This cap closes the front of a 36 V lithium battery that people pull out of a golf trolley by hand. Take x across, y up and z outward from the middle of the case's end.

- **Case:** 148 × 89 mm, six 3.5 mm screws at x 0 and ±69, y ±40. A seal holds the cap 0.85 mm off.
- **Handle bar:** 114 × 35 mm, its back at z 45.5, held by two 3.5 mm screws from inside the cap at x ±39, y −6, each sealed by a 3.5 × 1.5 mm O-ring. Fingers must pass behind it. The pull is 60 N.
- **Panel parts:** a sealed rocker switch (cut-out 19.2 × 12.9 mm) and a charging socket with a sealing cap (14.1 mm round), both facing up and each on its own gasket, and four 3.5 mm lamps facing out, 6 mm apart, glued in.

The bay is 149.6 mm wide. The cap must resist flame and meet IP45. We need 2,000 a year.

The protection board and the cells sit behind this cap, so it is moulded in flame-retardant PC-ABS V0, with 2.5 mm walls.

A 4.15 mm flange spreads the six screws' force along the seal. The dome beyond the flange is notched round each screw, which keeps the heads outside the sealed room.

Two hollow pods carry the handle bar, each taking 30 N of the pull. They leave 54 mm between them and 28 mm behind the bar for the fingers. Their upper faces also give the switch and the socket a place at x −47 and +47, formed by one slide. The handle's screws go in from inside the pods, and a recess 7.4 mm wide and 1.1 mm deep squeezes each O-ring.

The four lamp holes are 3.6 mm and sit between the pods at y 20. The glue must fill the 0.05 mm gap all round each lamp, as nothing else keeps water out there.

CAD program (build123d, mm):

```python
"""Front cap."""

import math
from collections import namedtuple
from build123d import *

DRAFT = 1.0
SIDES = (1, -1)
Screw = namedtuple("Screw", "d clear pilot head")
ST35 = Screw(3.5, 4, 2.8, 7.4)
CASE_HALF = (74, 44.5)
CASE_PANEL = 41
CASE_SCREWS = [(x, s * 40) for x in (-69, 0, 69) for s in SIDES]
SEAL_GAP = 0.85
CAP_FLANGE = 5
FRONT_CAP = 17.5
CAP_WALL = 2.5
POD = (27, 72, -16.5, 21.5, 4)
POD_END = 45.5
HANDLE_BAR_SCREW = (39, -6)
POD_PORT, LAMPS, LAMP_Y = (47, 30), (-9, -3, 3, 9), 20
HANDLE_RING_SEAT = (7.4, 1.1)


def lean(height, draft=DRAFT):
    """How far a drafted wall moves over its height."""
    return abs(height) * math.tan(math.radians(draft))


def outline(corners, grow=0.0, z=0.0):
    """The lines and arcs through corners (x, y) or (x, y, radius), grown outward, at height z."""
    points = [Vector(c[0], c[1], z) for c in corners]
    hand = math.copysign(1, sum(a.X * b.Y - a.Y * b.X for a, b in zip(points, points[1:] + points[:1])))
    bends = []
    for k, p in enumerate(points):
        a, b = (p - points[k - 1]).normalized(), (points[(k + 1) % len(points)] - p).normalized()
        out_a, out_b = Vector(a.Y, -a.X) * hand, Vector(b.Y, -b.X) * hand
        p = p + (out_a + out_b) * (grow / (1 + out_a.dot(out_b)))
        if len(corners[k]) < 3 or not corners[k][2]:
            bends.append((p,))
            continue
        r, half = max(corners[k][2] + grow * math.copysign(1, a.cross(b).Z * hand), 0.2), math.radians(a.get_angle(b)) / 2
        bends.append((p - a * r * math.tan(half), p + (b - a).normalized() * r * (1 / math.cos(half) - 1), p + b * r * math.tan(half)))
    edges = []
    for bend, after in zip(bends, bends[1:] + bends[:1]):
        if len(bend) == 3:
            edges.append(Edge.make_three_point_arc(*bend))
        edges.append(Edge.make_line(bend[-1], after[0]))
    return edges


def flank(a, b):
    """The flat or conical face between an outline's edge and the same edge on the next level."""
    if a.geom_type == GeomType.LINE:
        return Face(Wire.make_polygon([a @ 0, a @ 1, b @ 1, b @ 0]))
    if abs(Vector(a.arc_center - b.arc_center).cross(Vector(0, 0, 1))) > 1e-5:
        return Face.make_surface_from_curves(a, b)
    return Face.revolve(Edge.make_line(a @ 0, b @ 0), math.degrees(a.length / a.radius), Axis(a.arc_center, (a @ 0 - a.arc_center).cross(a % 0)))


def stack(corners, levels, plane=Plane.XY):
    """An outline carried straight from level to level (z, grow)."""
    rims = [outline(corners, grow, z) for z, grow in levels]
    sides = [flank(a, b) for low, high in zip(rims, rims[1:]) for a, b in zip(low, high)]
    return plane * Solid(Shell([Face(Wire(rims[0])), *sides, Face(Wire(rims[-1]))]))


def prism(corners, z0, z1, draft=DRAFT, grow=0.0, plane=Plane.XY):
    """An outline at z0, drawn to z1 and narrowing by the draft."""
    return stack(corners, [(z0, grow), (z1, grow - lean(z1 - z0, draft))], plane)


def post(at, d, z0, z1, draft=DRAFT, plane=Plane.XY):
    """A round boss or core pin of diameter d at z0, narrowing toward z1."""
    foot = Plane((at[0], at[1], z0), x_dir=(1, 0, 0), z_dir=(0, 0, math.copysign(1, z1 - z0)))
    high = abs(z1 - z0)
    return plane * (Solid.make_cone(d / 2, d / 2 - lean(high, draft), high, foot) if draft else Solid.make_cylinder(d / 2, high, foot))


def pin(at, d, z0, z1, plane=Plane.XY):
    return post(at, d, z0, z1, 0, plane)


def box(x0, x1, y0, y1, r=0):
    return [(x0, y0, r), (x1, y0, r), (x1, y1, r), (x0, y1, r)]


def both(half):
    """A symmetric outline from its corners on the +x side."""
    return half + [(-c[0], *c[1:]) for c in reversed(half) if c[0]]


def case_outline():
    (w, h), p = CASE_HALF, CASE_PANEL
    top = [(5.5, h, 2), (7.5, p, 1), (w - 12, p, 1), (w - 10, h, 2), (w, h, 5)]
    return both(top + [(x, -y, r) for x, y, r in reversed(top)])


def end_cap(flange, height):
    """A flange on the seal and a dome that is notched for the screws' heads."""
    w, p = CASE_HALF[0], CASE_PANEL
    dome = box(-w + 0.5, w - 0.5, -p + 0.4, p - 0.4, 3)
    with BuildPart() as cap:
        add(prism(dome, CAP_FLANGE - 1, height))
        fillet(cap.edges().group_by(Axis.Z)[-1], 2)
        add([post(at, 9.6, height + 1, CAP_FLANGE - 1) for at in CASE_SCREWS], mode=Mode.SUBTRACT)
        add(prism(flange, SEAL_GAP, CAP_FLANGE))
        add(prism(dome, 0, height - CAP_WALL, grow=-CAP_WALL) - [post(at, 9.6 + 2 * CAP_WALL, height, -1) for at in CASE_SCREWS], mode=Mode.SUBTRACT)
        add([pin(at, ST35.clear, 0, CAP_FLANGE) for at in CASE_SCREWS], mode=Mode.SUBTRACT)
    return cap.part


def pod_ports():
    """For the switch and the charging socket."""
    return [Pos(-POD_PORT[0], 0, POD_PORT[1]) * Rot(-90, 0, 0) * stack(box(-9.6, 9.6, -6.45, 6.45), [(POD[3] - 5, 0), (POD[3] + 50, 0)]),
            pin((POD_PORT[0], POD_PORT[1]), 14.1, -POD[3] - 50, 5 - POD[3], Plane.XZ)]


x0, x1, y0, y1, r = POD
with BuildPart() as cap:
    add(end_cap(case_outline(), FRONT_CAP))
    for s in SIDES:
        nose = [(s * (x0 - 8), 0), (s * (x1 + 0.1), 0), (s * (x1 - 0.7), POD_END, 14), (s * (x0 - 8), POD_END)]
        for inset, mode in ((0, Mode.ADD), (CAP_WALL, Mode.SUBTRACT)):
            add(prism(box(s * x0, s * (x1 - 1), y0, y1, r), FRONT_CAP - 1 - inset, POD_END + 1, grow=lean(1 + inset) - inset) & stack(nose, [(-40, -inset), (40, -inset)], Plane.XZ), mode=mode)
        screw = (s * HANDLE_BAR_SCREW[0], HANDLE_BAR_SCREW[1])
        add([pin(screw, ST35.clear, POD_END - 4, POD_END + 1), post(screw, HANDLE_RING_SEAT[0], POD_END + 0.5, POD_END - HANDLE_RING_SEAT[1])], mode=Mode.SUBTRACT)
    add([pin((x, LAMP_Y), 3.6, FRONT_CAP - 4, FRONT_CAP + 1) for x in LAMPS] + pod_ports(), mode=Mode.SUBTRACT)

result = cap.part
```
